Design the turning shoulder piece of a robot arm, 300 a year, for dusty, misty halls. Heights count from its underside on the vertical axis: a reducer seats there (182 mm spigot, 8 M8 on 204 mm), a 78 mm bearing at 63 mm, a 62 mm seal at 75, a 46 mm cable saddle at 82, and motor 1, shaft down, at 101 (95 mm pilot, 4 M8 on 115 mm), 103 mm out and 29° off straight back, toward motor 2's side. The level shoulder axis lies 150 mm forward and 248 up, with its reducer (160 mm spigot, 12 M8 on 175 mm) and seal ring (8 M5 on 212 mm) 4 mm to one side of the middle and motor 2 (110 mm pilot, 4 M8 on 145 mm) 50 mm to the other; it peaks at 1,500 N m, the swing at 800. Cables leave by an M32 conduit and M25 glands, and the end stops of both axes bolt on.

Two axes cross here at a distance, and both need true, stiff seats. One casting holds them all: a drum over the swing reducer, an upright disc 238 mm across for the shoulder, and a hollow neck between them for the cables.

I choose ductile iron. It is stiff and cheap, and this piece sits close to the swing axis, where its weight costs little. Sand casting suits 300 a year and allows closed rooms. The mould parts on the middle plane, so disc, neck and drum all draw sideways. Three cores form the gear room, the disc's bore and the cable way.

The shoulder's reducer and motor seat on opposite faces of the same disc, 54 mm apart, so no bracket can bend between them. A window in the neck gives access to the cables. The seats for motor 1, stops and glands are milled flat. A lug above the shoulder has a 14 mm eye for lifting.

The model, in CadQuery:

```python
"""Turret. The origin is the middle of the foot of the base below, 177 mm under the turret's underside; z is up, and forward is -x."""

import math
import cadquery as cq

SHOULDER = (-150, 425)  # x and z of axis 2, from the middle of the foot
DRAFT, STOCK_DRAFT, STOCK = 1.5, 1.1, 3  # on cast faces, on faces that are machined later; machining stock
CUTTER = 20  # the end mill that clears flats
LEAD = 0.5  # lead-in chamfer of turned pieces and seats
RING_LEAD = (1, 1.73)  # 30 degree lead-in of a bore that an O-ring slides into: across, along
SLIP = 0.05  # comes off a shaft that slides into its bore
MARK_W, MARK_RUN = 4, 16  # zero marks: notches that line up under a 4 mm key
PITCHES = {3: 0.5, 4: 0.7, 5: 0.8, 6: 1, 8: 1.25, 10: 1.5, 12: 1.75, 16: 2}  # ISO metric coarse


def spot(way, level, u=0, v=0):
    """The plane that looks along way ("+X" to "-Z") at that level; u and v are its other two coordinates."""
    k, normal = "XYZ".index(way[1]), [0, 0, 0]
    origin = (u, v)[:k] + (level,) + (u, v)[k:]
    normal[k] = 1 if way[0] == "+" else -1
    return cq.Plane(origin=origin, xDir=(1, 0, 0) if k else (0, 1, 0), normal=tuple(normal))


def spots(way, level, points):
    return [spot(way, level, *point) for point in points]


def polar(r, angle, at=(0, 0)):
    return at[0] + r * math.cos(math.radians(angle)), at[1] + r * math.sin(math.radians(angle))


def circle_of(d, count, start=0, at=(0, 0)):
    return [polar(d / 2, start + 360 * k / count, at) for k in range(count)]


def corners_of(du, dv, at=(0, 0)):
    return [(at[0] + a * du, at[1] + b * dv) for a, b in ((-1, -1), (1, -1), (1, 1), (-1, 1))]


def outline(corners):
    """A sketch through corners (u, v) or (u, v, radius)."""
    clockwise = sum(a[0] * b[1] - a[1] * b[0] for a, b in zip(corners, corners[1:] + corners[:1])) < 0
    points = [corner[:2] for corner in corners[:: -1 if clockwise else 1]]
    shape = cq.Sketch().polygon(points + points[:1])
    for u, v, *radius in corners:
        if radius:
            shape = shape.reset().vertices(cq.NearestToPointSelector((u, v, 0))).fillet(radius[0])
    return shape.reset()


def oblong(u0, u1, v0, v1, radius):
    return outline([(u0, v0, radius), (u1, v0, radius), (u1, v1, radius), (u0, v1, radius)])


def spun(rows, plane=cq.Plane.XY()):
    """The solid that rows (r, z) or (r, z, radius) sweep about the plane's z."""
    profile = cq.Plane(origin=plane.origin, xDir=plane.xDir, normal=plane.yDir * -1)
    return cq.Workplane(profile).placeSketch(outline(rows)).revolve(360, (0, 0, 0), (0, 1, 0))


def rod(d, start, end, plane):
    """A round from start to end along the plane's z."""
    return cq.Workplane(plane).workplane(offset=start).circle(d / 2).extrude(end - start)


def drawn(sketch, plane, ahead, behind=0, edge=0, draft=DRAFT):
    """A sketch drawn with draft ahead of its plane and behind it; edge rounds the far rims."""
    body = None
    for depth, back in ((behind, True), (ahead, False)):
        if depth:
            half = cq.Workplane("XY").placeSketch(sketch).extrude(depth, taper=draft)
            if edge and depth > edge:
                half = half.faces(">Z").edges().fillet(edge)
            if back:
                half = half.mirror("XY")
            body = body.union(half) if body else half
    return cq.Workplane(obj=body.val().moved(plane.location))


def blend(body, solid, radius):
    """Joins a solid to the body, and fillets the seam."""
    old = cq.Compound.makeCompound(body.edges().vals() + solid.edges().vals())

    def is_seam(edge):
        return old.distance(cq.Vertex.makeVertex(*edge.positionAt(0.5).toTuple())) > 0.001

    return body.union(solid).edges().filter(is_seam).fillet(radius)


def holes(places, d, depth, kind="drill", lead=(LEAD, LEAD)):
    """The room of like holes. Each place has its origin in the mouth and its z out of the metal. Threads are plain, at the major diameter."""
    r, end = d / 2, depth
    rows = [(r + lead[0], 0), (r, -lead[1])] if kind == "seat" else [(r, 0)]
    rows.append((r, -depth))
    if kind in ("tap", "ream"):
        # the hole that is drilled before a blind thread is tapped, or a hole is reamed
        if kind == "ream":
            core, end = d - 0.2, depth + 3
        else:
            core, end = d - PITCHES[d], depth + 3 * PITCHES[d]
        rows += [(core / 2, -depth), (core / 2, -end)]
    tool = spun([(0, 0), *rows, (0, -end)]).val()
    return cq.Compound.makeCompound([tool.moved(place.location) for place in places])


def zero_mark(way, level, r, angle, depth=4):
    """A notch in a face, from that radius out through its rim."""
    start, end = (spot(way, level, *polar(radius, angle)) for radius in (r, r + MARK_RUN))
    plane = cq.Plane(origin=start.origin, xDir=end.origin - start.origin, normal=start.zDir)
    return cq.Workplane(plane).center(MARK_RUN / 2, 0).slot2D(MARK_RUN + MARK_W, MARK_W).extrude(-depth)


def dowel_hole(place, pin):
    """The reamed hole for one half of a dowel (diameter, length)."""
    return holes([place], pin[0], pin[1] / 2 + 0.5, "ream")


SWING_MOTOR_PILOT, SWING_MOTOR_CIRCLE = 95, 115  # 1 kW
SHOULDER_MOTOR_PILOT, SHOULDER_MOTOR_CIRCLE = 110, 145  # 1.5 kW
SWING_GEARBOX_BODY, SWING_GEARBOX_FLANGE, SWING_GEARBOX_HOLES = 182, 50, circle_of(204, 8, 22.5)  # hollow
SHOULDER_GEARBOX_BODY, SHOULDER_GEARBOX_HOLES = 160, circle_of(175, 12, 15, SHOULDER)  # compact (N) series
MODULE = 2
PINION_TEETH = 21
GEAR_TEETH = 82
GLAND_THREAD, LEAD_THREAD, PLUG_THREAD = 32, 25, 10  # EN 60423 for conduit and cable glands; DIN 908 grease plugs
DOG_PIN = (12, 30)

BASE_R = 122.5
BASE_SEAT = 127
SWING_MARK = (BASE_R - 1.5, 210)  # radius, angle
TURRET_Z = BASE_SEAT + SWING_GEARBOX_FLANGE  # its underside
SWING_MOTOR_ANGLE, SWING_MOTOR_Z = -29, 278
SWING_MOTOR_AT = polar(MODULE * (PINION_TEETH + GEAR_TEETH) / 2, SWING_MOTOR_ANGLE)
TURRET_DRUM = [(0, TURRET_Z), (BASE_R, TURRET_Z), (BASE_R, 203, 3), (112, 206, 3), (112, 252, 9), (0, 268)]
DISC_R, DISC_MOTOR_Y, DISC_SEAT_Y = 119, -50, 4  # the upright disc: radius, motor face, reducer's seat
TURRET_DISC = [(0, DISC_MOTOR_Y - STOCK), (90, DISC_MOTOR_Y - STOCK, 2), (95, -44, 4), (DISC_R - 1.2, -39, 16), (DISC_R, 0), (DISC_R - 0.4, 12, 2), (112, 12), (110, DISC_SEAT_Y + STOCK), (0, DISC_SEAT_Y + STOCK)]
TURRET_NECK = [(-100, 225), (34, 225), (31, 300, 60), (10, 408, 25), (-70, 486), (-190, 380), (-153, 312, 10), (-153, 252, 8), (-104, 244, 8)]  # x, z
TURRET_HOOD, HOOD_Y, HOOD_TOP = [(-52, 240), (31, 240), (29, 300, 60), (17, 357, 9), (-52, 357, 9)], 46, 354  # takes the cables to the conduit
LIFT_LUG, LIFT_EYE = [(-184, 530), (-164, 574, 10), (-136, 574, 10), (-116, 530)], (SHOULDER[0], 558)
MARK_LUG = [(-72, 497), (-36, 501, 4), (-42, 440), (-72, 440)]  # carries the zero mark
MARK_PIN = 6
MARK_R = 125
MARK_ANGLE = 33
STOP_BOSS, STOP_BOSS_Y = [(-129, 250, 6), (-129, 311.5, 6), (-108, 311.5, 10), (-64, 254), (-64, 238), (-98, 238)], 52  # x, z: backs the stop block
PINION_HUMP, MOTOR_PAD = (48, 132, 206, 262, 22), (38, 142, 244, SWING_MOTOR_Z + STOCK + 1, 7)  # x, z, corner radius
HATCH, HATCH_WINDOW = (-52, 14, 282, 378, 8), (-38, 0, 296, 364, 10)  # x, z, corner radius
HATCH_SCREWS = corners_of(26, 41, (-19, 330))
GEAR_ROOM = [(0, 165), (88, 165), (88, 244, 5), (48, 244, 3), (44, 237), (0, 237)]
DISC_ROOM = [(0, -60), (17, -60), (17, -30), (60, -30, 4), (60, -17), (77, -17), (77, 20), (0, 20)]
NECK_ROOM = [(-96, 270, 6), (23, 270, 4), (21, 300, 40), (2, 402, 12), (-16, 420, 4), (-30, 370, 60), (-60, 325, 60), (-104, 296, 6)]
HOOD_ROOM = [(-43, 270, 6), (21, 270, 4), (19, 300, 40), (11, 338, 6), (-43, 338, 6)]
TURRET_GLAND, LEAD_GLAND = spot("+Y", HOOD_Y, -11, 312), spot("+X", 32, 18, 316)  # of the conduit, and of motor 1's leads
LEAD_PAD, LEAD_PAD_Y, LEAD_ROOM = (12, 35, 290, 340, 5), (4, 40), (5, 23, 297, 332, 5)  # that gland stands out, so that the leads bend gently: x, z, corner radius
RING_CIRCLE = 212
RING_SCREWS = circle_of(RING_CIRCLE, 8, 22.5, SHOULDER)
DOG_X, DOG_Z = -116, 193  # seat of the axis 1 stop
DOG_SCREWS = [(-26, 0), (26, 0)]
BLOCK_X, BLOCK_Y, BLOCK_Z = -126, 33, 298  # seat of the axis 2 stop
BLOCK_SCREWS = [(-9, 0), (9, 0)]
PAD_SCREWS = [(-11, 0), (11, 0)]
HOOD_PAD_AT = (-24, 29)
TURRET_GEARBOX_SEAT = holes([spot("-Z", TURRET_Z)], SWING_GEARBOX_BODY, 16, "seat", lead=RING_LEAD)
TURRET_GEARBOX_TAPS = holes(spots("-Z", TURRET_Z, SWING_GEARBOX_HOLES), 8, 15, "tap")
TURRET_BOSS_FACE = holes([spot("-Z", 236)], 98, 4, "bore")
TURRET_BEARING_SEAT = holes([spot("-Z", 240)], 78 + SLIP, 10.5, "seat")  # the outer ring slides in, and finds its own centre in retaining compound
TURRET_BEARING_RELIEF = holes([spot("-Z", 250.5)], 72, 1.5, "bore")
TURRET_SEAL_SEAT = holes([spot("-Z", 252)], 62, 7, "seat")
SADDLE_Z = 259  # underside of the saddle that the harness is tied to
TURRET_SADDLE_SEAT = holes([spot("-Z", SADDLE_Z)], 46, 8, "seat")
TURRET_SADDLE_WAY = holes([spot("-Z", SADDLE_Z + 8)], 38, 4, "bore")
TURRET_MOTOR_SEAT = holes([spot("+Z", SWING_MOTOR_Z, *SWING_MOTOR_AT)], SWING_MOTOR_PILOT, 4, "seat")
MOTOR_RING = 70  # bore of the O-ring under motor 1
TURRET_RING_RECESS = holes([spot("+Z", SWING_MOTOR_Z - 4, *SWING_MOTOR_AT)], MOTOR_RING + 5, 1, "bore")
TURRET_PINION_WAY = holes([spot("+Z", SWING_MOTOR_Z - 5, *SWING_MOTOR_AT)], 50, 19, "bore")
TURRET_MOTOR_TAPS = holes(spots("+Z", SWING_MOTOR_Z, circle_of(SWING_MOTOR_CIRCLE, 4, 45, SWING_MOTOR_AT)), 8, 12, "tap")
TURRET_PAD_TAPS = holes(spots("+Z", HOOD_TOP, [(HOOD_PAD_AT[0] + u, HOOD_PAD_AT[1]) for u, _ in PAD_SCREWS]), 5, 10, "tap")
DISC_RECESS = holes([spot("+Y", 13, *SHOULDER)], 226, 13 - DISC_SEAT_Y, "bore")
DISC_GEARBOX_SEAT = holes([spot("+Y", DISC_SEAT_Y, *SHOULDER)], SHOULDER_GEARBOX_BODY, 24, "seat", lead=RING_LEAD)
DISC_GEARBOX_TAPS = holes(spots("+Y", DISC_SEAT_Y, SHOULDER_GEARBOX_HOLES), 8, 15, "tap")
DISC_RING_TAPS = holes(spots("+Y", DISC_SEAT_Y, RING_SCREWS), 5, 12, "tap")
DISC_MOTOR_FACE = holes([spot("-Y", DISC_MOTOR_Y - STOCK - 1, *SHOULDER)], 192, STOCK + 1, "bore")
DISC_MOTOR_SEAT = holes([spot("-Y", DISC_MOTOR_Y, *SHOULDER)], SHOULDER_MOTOR_PILOT, 7, "seat")
DISC_SEAL_SEAT = holes([spot("-Y", DISC_MOTOR_Y + 7, *SHOULDER)], 52, 8, "seat")
DISC_GEAR_WAY = holes([spot("-Y", DISC_MOTOR_Y + 15, *SHOULDER)], 40, 6, "bore")
DISC_MOTOR_TAPS = holes(spots("-Y", DISC_MOTOR_Y, circle_of(SHOULDER_MOTOR_CIRCLE, 4, 45, SHOULDER)), 8, 15, "tap")
DISC_PLUG = holes([spot("-Y", DISC_MOTOR_Y, *polar(73.5, -90, SHOULDER))], PLUG_THREAD, 30, "tap through")
HUMP_PLUG_FACE = holes([spot("-Y", -94, SWING_MOTOR_AT[0], 232)], 18, 4, "sink")
HUMP_PLUG = holes([spot("-Y", -90, SWING_MOTOR_AT[0], 232)], PLUG_THREAD, 13, "tap through")
HATCH_TAPS = holes(spots("-Y", DISC_MOTOR_Y, HATCH_SCREWS), 4, 8, "tap")
LIFT_HOLE = holes([spot("-Y", -10, *LIFT_EYE)], 14, 20)
TURRET_GLAND_HOLE = holes([TURRET_GLAND], GLAND_THREAD, 11, "tap through")
LEAD_GLAND_FACE = holes([cq.Workplane(LEAD_GLAND).workplane(offset=STOCK).plane], 35, STOCK, "bore")
LEAD_GLAND_HOLE = holes([LEAD_GLAND], LEAD_THREAD, 12, "tap through")
DOG_TAPS = holes(spots("-X", DOG_X, [(y, DOG_Z + z) for y, z in DOG_SCREWS]), 10, 19, "tap")
TURRET_DOG_PIN = dowel_hole(spot("-X", DOG_X, 0, DOG_Z), DOG_PIN)
BLOCK_TAPS = holes(spots("-X", BLOCK_X, [(BLOCK_Y + y, BLOCK_Z + z) for y, z in BLOCK_SCREWS]), 6, 14, "tap")
TURRET_MARK = zero_mark("-Z", TURRET_Z, *SWING_MARK)
TURRET_MARK_HOLE = holes([spot("+Y", 8, *polar(MARK_R, MARK_ANGLE, SHOULDER))], MARK_PIN, 33, "ream")
TURRET_FLATS = {
    "motor": ("+Z", SWING_MOTOR_Z, (36, 146, -108, 8)),
    "buffer": ("+Y", 12, (-62, 28, HOOD_TOP, HOOD_TOP + 22)),
    "gland": ("+Y", HOOD_Y, (-64, 42, 282, 378)),
    "hatch": ("-Y", DISC_MOTOR_Y, (-56, 18, 278, 382)),
    "dog": ("-X", DOG_X, (-52, 52, 166, 214)),
    "block": ("-X", BLOCK_X, (13, 64, 240, 326)),
}


def mill_flats(body, flats, height=40):
    """Takes the stock off each flat of the body; the cutter leaves round corners."""
    for way, level, (u0, u1, v0, v1) in flats.values():
        reach = cq.Sketch().rect(u1 - u0, v1 - v0).vertices().fillet(CUTTER / 2)
        plane = spot(way, level, (u0 + u1) / 2, (v0 + v1) / 2)
        body = body.cut(cq.Workplane(plane).placeSketch(reach).extrude(height))
    return body


def turret_blank():
    """The turret without its cores, its underside faced. The mould parts on y = 0."""
    parting = spot("-Y", 0)
    drum = spun(TURRET_DRUM, cq.Plane(origin=(0, 0, 0), xDir=(0, 1, 0), normal=(0, 0, 1)))
    return (
        blend(drum, drawn(outline(TURRET_NECK), parting, 47, 10, edge=4), 5)
        .union(drawn(outline(TURRET_HOOD), parting, 0, HOOD_Y + STOCK, edge=3))
        .union(drawn(oblong(*LEAD_PAD), parting, *LEAD_PAD_Y, edge=3, draft=STOCK_DRAFT))
        .union(drawn(oblong(*HATCH), spot("-Y", -40), STOCK - DISC_MOTOR_Y - 40, draft=5))
        .union(drawn(outline(LIFT_LUG), parting, 8, 8, edge=3, draft=5))
        .union(drawn(outline(MARK_LUG), parting, 24, 8, edge=2))
        .union(drawn(outline(STOP_BOSS), parting, 0, STOP_BOSS_Y, edge=3))
        .union(drawn(oblong(*PINION_HUMP), parting, 92, 6, edge=16))
        .union(drawn(oblong(*MOTOR_PAD), parting, 103, 3, edge=3, draft=STOCK_DRAFT))
        .cut(rod(225, DISC_SEAT_Y + STOCK, 20, spot("+Y", 0, *SHOULDER)))
        .union(spun(TURRET_DISC, spot("+Y", 0, *SHOULDER)))
    )


def turret_rooms():
    """What the three cores keep free: the gear room, the bore of the disc, and the cable way in the neck."""
    gears = spun(GEAR_ROOM).union(spun([(0, 213), (29, 213, 4), (29, 258, 4), (0, 258)], spot("+Z", 0, *SWING_MOTOR_AT)))
    neck = (
        drawn(outline(NECK_ROOM), spot("-Y", 1), 38, draft=0)
        .union(drawn(outline(HOOD_ROOM), spot("-Y", 37), 38, draft=0))
        .union(drawn(oblong(*LEAD_ROOM), spot("-Y", 33), 32, draft=0))
        .union(drawn(oblong(*HATCH_WINDOW), spot("-Y", -30), 24, draft=0))
        .union(rod(25, -12, STOCK + 1, TURRET_GLAND))
    )
    return gears, spun(DISC_ROOM, spot("+Y", 0, *SHOULDER)), neck


turret = turret_blank()
for room in turret_rooms():
    turret = turret.cut(room)
turret = mill_flats(turret, TURRET_FLATS)
for tool in (
    *(TURRET_GEARBOX_SEAT, TURRET_BOSS_FACE, TURRET_BEARING_SEAT, TURRET_BEARING_RELIEF, TURRET_SEAL_SEAT, TURRET_SADDLE_SEAT, TURRET_SADDLE_WAY, TURRET_GEARBOX_TAPS),
    *(TURRET_MOTOR_SEAT, TURRET_RING_RECESS, TURRET_PINION_WAY, TURRET_MOTOR_TAPS, TURRET_PAD_TAPS),
    *(DISC_RECESS, DISC_GEARBOX_SEAT, DISC_GEARBOX_TAPS, DISC_RING_TAPS, TURRET_GLAND_HOLE, TURRET_MARK, TURRET_MARK_HOLE),
    *(DISC_MOTOR_FACE, DISC_MOTOR_SEAT, DISC_SEAL_SEAT, DISC_GEAR_WAY, DISC_MOTOR_TAPS, DISC_PLUG),
    *(HUMP_PLUG_FACE, HUMP_PLUG, HATCH_TAPS, LIFT_HOLE, LEAD_GLAND_FACE, LEAD_GLAND_HOLE, DOG_TAPS, TURRET_DOG_PIN, BLOCK_TAPS),
):
    turret = turret.cut(tool)

result = turret
```
